A hedge-cutting boom hangs from a pivot at its upper end and is swung up by a hydraulic cylinder that pulls above the pivot. A pair of plates, one on each side of the boom, carries that pull.

Datum: the pivot's centre, with y up along the hanging boom and x away from the hedge.
- Boom: rectangular tube, 100 mm wide in the plates' plane and 80 mm between the faces they lie on. It ends at y = 50.
- Pivot hub: 75.7 mm outside, passing through both plates.
- Cylinder pin: 25 mm, at x = 93, y = 196.
- The cylinder pulls with up to 42 kN on the pair, at times square to the lever.
- Shocks when the cutter meets wood; outdoors.
- 40 plates a year.

Each plate takes 21 kN at a lever of √(93² + 196²) = 217 mm. That is bending in the plate's own plane, so depth does the work and 10 mm of S355 is thick enough. About 80 mm from the pivot the lever is 117 mm deep, and 21 kN × 137 mm over that section gives roughly 127 MPa.

To get that depth, the outline swells on the side away from the hedge before it narrows to a 32 mm radius round the pin. Round the hub it keeps an 18 mm rim outside the 76 mm hole.

Below the hub a tail runs down the boom, to 180 mm from the pivot. It leads the moment into the tube's side along a long weld instead of at the hub alone.

I laser-cut it, and finish the 25 mm pin hole with its partner after welding, so that the two line up.

CAD program (FreeCAD, mm):

```python
"""Lever plate."""

import math
import FreeCAD as App
import Part
from FreeCAD import Vector

PIN_D = 25
SIDE_T = 10  # the plate's thickness
LEVER_TIP = (93, 196)
BOOM_HUB_SEAT = 76


def around(*circles):
    """A face drawn anticlockwise round circles (x, y, r); a negative r is a hollow corner, 0 a sharp one."""
    rim = lambda c, a: Vector(c[0] + c[2] * math.cos(a), c[1] + c[2] * math.sin(a), 0)
    pairs = list(zip(circles, circles[1:] + circles[:1]))
    normals = [math.atan2(b[1] - a[1], b[0] - a[0]) - math.acos((a[2] - b[2]) / math.dist(a[:2], b[:2])) for a, b in pairs]
    edges = []
    for k, (a, b) in enumerate(pairs):
        before, after = normals[k - 1], normals[k]
        turn = (after - before) % math.tau - (math.tau if a[2] < 0 else 0)
        if a[2]:
            edges.append(Part.Arc(rim(a, before), rim(a, before + turn / 2), rim(a, after)).toShape())
        edges.append(Part.LineSegment(rim(a, after), rim(b, after)).toShape())
    return Part.Face(Part.Wire(edges))


def holes(d, *points):
    return [Part.makeCylinder(d / 2, SIDE_T, Vector(x, y, 0)) for x, y in points]


plate = around((0, 0, 56), (0, -150, 30), (62, 10, 30), (*LEVER_TIP, 32)).extrude(Vector(0, 0, SIDE_T))
plate = plate.cut(holes(BOOM_HUB_SEAT, (0, 0)) + holes(PIN_D, LEVER_TIP))

result = plate
Part.show(result)
```
